Three equal spur gears in a row carry the drive down the side of a robot's wrist. You have the middle one.

Its neighbours are module 2 with 26 teeth, 20° pressure angle and 14 mm wide. Their axes lie 52 mm from yours, one on each side. Yours turns freely on a fixed pin, on a roller bearing type NUP202, 15 × 35 × 11 mm, which also holds it endways. The pin's flange is on one side and a circlip on the other.

The train runs at up to 2,970 rpm. It carries 15 N m steadily and 30 N m at peaks, in both directions, in grease. Play must stay small, since it shows at the tool. Build quantity is 3,000 a year.

Centres of 52 mm fix 26 teeth of module 2, so the choices left are the steel, its hardness and the seat. At 30 N m the teeth press with 30 / 0.026 = 1,150 N. The contact stress is 190 × 2.5 × √(2 × 1,150 / (14 × 52)) = 844 MPa, before any allowance for a pitch-line speed of 8 m/s. Tempered bar endures about 760 MPa, so the teeth must be hard.

The gear is turned from 42CrMo4 and hobbed, and only its teeth are hardened, by induction. The bore is ground afterwards, which removes any distortion there.

The bearing's outer ring is pressed into a 34.98 mm seat, 11 mm deep. A 3 mm shoulder with a 31 mm hole stops it, and together they make the 14 mm width. The rim between seat and tooth roots is 6 mm, three modules. There is no keyway, as the gear passes torque only from tooth to tooth.

The model, in FreeCAD:

```python
"""Idler gear."""

import math
import FreeCAD as App
import Part
from FreeCAD import Vector

GRIP = 0.02  # an N7 seat is this much narrower than its bearing
WRIST_MODULE = 2
SPUR_TEETH = 26
BACKLASH = 0.1


def polar(r, angle):
    return r * math.cos(math.radians(angle)), r * math.sin(math.radians(angle))


def tooth_gap(module, teeth, backlash=BACKLASH):
    """Half of a gap between 20 degree involutes, as (radius, angle from its middle) from the root out."""
    pitch = module * teeth / 2
    base, root, tip = pitch * math.cos(math.radians(20)), pitch - 1.25 * module, pitch + 1.1 * module
    involute = lambda r: math.tan(math.acos(base / r)) - math.acos(base / r)
    half = lambda r: math.degrees((math.pi * module / 2 + backlash) / (2 * pitch) + involute(max(r, base)) - involute(pitch))
    start = max(base, root + 0.1 * module)
    return [(r, half(r)) for r in (root, start, 0.6 * start + 0.4 * tip, tip)]


def gap_face(half, reach, z):
    root_a, start_a, middle_a, tip_a = [Vector(*polar(r, -a), z) for r, a in half]
    root_b, start_b, middle_b, tip_b = [Vector(*polar(r, a), z) for r, a in half]
    out = Vector(half[-1][0] + reach, 0, z)
    return Part.Face(Part.Wire([
        Part.makeLine(root_a, start_a),
        Part.Arc(start_a, middle_a, tip_a).toShape(),
        Part.makeLine(tip_a, out),
        Part.makeLine(out, tip_b),
        Part.Arc(tip_b, middle_b, start_b).toShape(),
        Part.makeLine(start_b, root_b),
        Part.makeLine(root_b, root_a),
    ]))


width = 14
edge = 0.5
r = WRIST_MODULE * (SPUR_TEETH + 2) / 2
seat, seat_depth = (35 - GRIP) / 2, 11
bore = 31 / 2

# (radius, z) up the bore and down the outside, with the proud corners chamfered
points = [
    (seat + edge, 0), (seat, edge), (seat, seat_depth),
    (bore + edge, seat_depth), (bore, seat_depth + edge), (bore, width - edge), (bore + edge, width),
    (r - edge, width), (r, width - edge), (r, edge), (r - edge, 0),
]
profile = Part.makePolygon([Vector(x, 0, z) for x, z in points + points[:1]])
blank = Part.Face(profile).revolve(Vector(0, 0, 0), Vector(0, 0, 1), 360)

gap = gap_face(tooth_gap(WRIST_MODULE, SPUR_TEETH), 1, -1).extrude(Vector(0, 0, width + 2))
gaps = [gap.rotated(Vector(0, 0, 0), Vector(0, 0, 1), k * 360 / SPUR_TEETH) for k in range(SPUR_TEETH)]
gear = blank.cut(gaps)

# Half a pitch round, to bring a tooth onto +x
result = gear.rotated(Vector(0, 0, 0), Vector(0, 0, 1), 180 / SPUR_TEETH)
Part.show(result)
```
